- Keeps dust out of the seam between a robot joint's housing and its cap.
- The housing is a round barrel, 146 outside and 136 inside, cut off on a slope of 20°. Its rim is flat in that sloping plane.
- The cap's wall is 3 mm thick. It is flush with the barrel's outside on the lower half of the slope; from there up it draws in, to 0.7 mm inside the barrel's outside at the highest point.
- With its screws tight, the cap stops on pillars, 0.66 mm off the rim, measured square to the slope.
- The gasket must stay on the housing when the cap comes off for service.
- No pressure and no oil; indoor dust only.
- 120 a year.

The seam carries no pressure, so soft foam is enough, and its low force lets the cap seat fully. I take 1 mm sheet: closed to 0.66 mm it is squeezed by a third, which takes up an uneven painted rim.

A round barrel cut at 20° has an elliptical rim, longer by 1 / cos 20° = 1.064 in the direction of the slope. The gasket is therefore an ellipse, 154.5 x 145.2 mm outside. A round ring would run off the rim at its ends.

The band is about 3 mm wide, like the cap's wall, and lies 0.4 mm inside the barrel's outer edge so that it does not peel. This also hides it, except near the highest point: there the cap is 0.7 mm in, so up to 0.3 mm of the foam's edge lies outside it and shows as a thin line. The cap's wall still presses on nearly all of the band there, so the seam stays shut to dust. Self-adhesive backing holds it to the housing. It is cut by laser from the sheet, which needs no cutting die for 120 pieces.

The model, in build123d:

```python
"""Large cap gasket."""

import math
from functools import cache
from typing import NamedTuple
from build123d import *

CLEAR = {2: 2.4, 3: 3.4, 4: 4.5, 5: 5.5, 6: 6.6, 8: 9, 10: 11}
CAP_SLOPE = 20
CAP_WALL = 3
GASKET_T = 1
REGISTER = 1
ENCODER_TOP = 12
SPACER = 4
TRUNK_LEAD = 3.4


class Mount(NamedTuple):
    """A screwed face between two links: pilot bore, screw circle, the wall that is tapped, and two dowels that carry the torque."""
    pilot: float
    pcd: float
    count: int
    m: int
    wall: float
    dowel: tuple  # diameter, length, and how far it stands out


class Stub(NamedTuple):
    """The side branch of a housing: height of its axis, length, diameter and face."""
    z: float
    length: float
    d: float
    mount: Mount


class Size(NamedTuple):
    """One size of joint. z runs from the driven face toward the cap."""
    name: str
    d: float  # housing
    wall: float
    rim_z: float
    height: float
    cap_r: float
    stub: Stub
    mount: Mount  # the output flange's pilot and dowels, and its screws into the inner race
    flange_t: float
    foot_pcd: float  # its screws into the driven face
    hub_d: float  # crossed roller bearing: bore, race, width
    race_d: float
    race_w: float
    gear: int  # strain wave gear: size, outside, screw circle, ring, cup, boss
    gear_d: float
    gear_pcd: float
    ring_t: float
    cup_d: float
    cup_length: float
    ratio: int
    ring_spigot: tuple  # of the circular spline, in the outer race: diameter, length
    cup_bore: float
    boss_t: float
    boss_pcd: float
    boss_m: int
    tube_d: float
    lead_d: float  # each of the three leads in the wire tube
    shaft_seal: tuple  # bore, outside, width
    tube_seal: tuple
    plate_d: float  # front plate and motor casing
    plate_t: float
    recess_d: float
    case_pcd: float
    case_m: int
    case_t: float
    web_t: float
    stator_d: float  # frameless motor
    stator_length: float
    stack: float
    rotor_d: float
    rotor_bore: float
    bearing: tuple  # name, bore, outside, width, inner ring
    retainer: tuple  # of the front bearing: screw circle, screw, length
    brake: tuple  # outside, height, screw circle, screw
    plug_at: tuple  # the power plug's lower end: x, z
    screws: tuple  # lengths: output, cup, gear, case, brake
    motor_torque: float
    rated: float  # motor torque x ratio x 0.73, or 0.69 in the small joint; the gears bear a mean torque of 281, 140 and 51 N m
    peak: float
    speed: float
    brake_torque: float
    grams: tuple  # inner race, outer race, circular spline, flexspline, wave generator, stator, rotor, brake

    bore_r = property(lambda s: s.d / 2 - s.wall)
    flange_d = property(lambda s: 2 * s.bore_r - 1.5)
    race_top = property(lambda s: s.flange_t + s.race_w)
    hub_top = property(lambda s: s.race_top + 0.5)
    gear_top = property(lambda s: s.hub_top + s.cup_length)
    plate_top = property(lambda s: s.gear_top + s.plate_t)
    recess_z = property(lambda s: s.plate_top - 1.5)
    front_z = property(lambda s: s.recess_z - s.bearing[3])
    shoulder_d = property(lambda s: s.bearing[2] - 5)
    retainer_d = property(lambda s: s.retainer[0] + CLEAR[s.retainer[1]] + 3)
    web_z = property(lambda s: s.plate_top + s.case_t)
    web_top = property(lambda s: s.web_z + s.web_t)
    casing_d = property(lambda s: s.stator_d + 7)
    web_bore = property(lambda s: s.casing_d + 2)
    stack_z = property(lambda s: s.plate_top + (s.stator_length - s.stack) / 2)
    rear_z = property(lambda s: s.plate_top + s.stator_length + 1.5)
    casing_top = property(lambda s: s.rear_z + s.bearing[3] + 2.5)
    brake_top = property(lambda s: s.casing_top + s.brake[1])
    brake_seat = property(lambda s: s.brake_top - REGISTER)
    brake_pilot = property(lambda s: s.bearing[2] - 1)
    board_z = property(lambda s: s.brake_top + ENCODER_TOP + SPACER)
    lead_z = property(lambda s: s.rear_z - 3.5)
    pillar_r = property(lambda s: s.bore_r - 5.2)
    tail_d = property(lambda s: s.bearing[1] - 1)
    flat_x = property(lambda s: s.tail_d / 2 - SHAFT_FLAT)


DOWEL_6 = (6, 12, 3.8)
LARGE_MOUNT = Mount(40, 66, 8, 5, 12, DOWEL_6)
LARGE = Size(
    "Large", d=146, wall=5, rim_z=129, height=188, cap_r=13, stub=Stub(80, 92, 144, LARGE_MOUNT), mount=LARGE_MOUNT,
    flange_t=6, foot_pcd=125, hub_d=55, race_d=80, race_w=18, gear=32, gear_d=110, gear_pcd=100, ring_t=14, cup_d=82, cup_length=40, ratio=120, ring_spigot=(90, 3), cup_bore=26,
    boss_t=5, boss_pcd=40, boss_m=8, tube_d=16, lead_d=TRUNK_LEAD, shaft_seal=(28, 35, 4), tube_seal=(16, 22, 3),
    plate_d=131, plate_t=14, recess_d=112, case_pcd=121, case_m=6, case_t=3, web_t=8,
    stator_d=88, stator_length=40, stack=26, rotor_d=56, rotor_bore=30, bearing=("6805", 25, 37, 7, 28.8), retainer=(46, 3, 8), brake=(84, 18, 74, 4), plug_at=(58, 110),
    screws=(16, 14, 30, 25, 20), motor_torque=2.4, rated=210, peak=333, speed=150, brake_torque=2.6, grams=(340, 1200, 420, 170, 300, 720, 300, 450))
SHAFT_FLAT = 0.5


@cache
def make_cap_gasket(s):
    """It sticks on the housing's sloping rim, and the cap squeezes it by a third."""
    stretch = 1 / math.cos(math.radians(CAP_SLOPE))
    with BuildPart() as gasket:
        with BuildSketch():
            for r, mode in ((s.d / 2 - 0.4, Mode.ADD), (s.d / 2 - 0.4 - CAP_WALL, Mode.SUBTRACT)):
                Ellipse(r * stretch, r, mode=mode)
        extrude(amount=GASKET_T)
    return gasket.part


result = make_cap_gasket(LARGE)
```
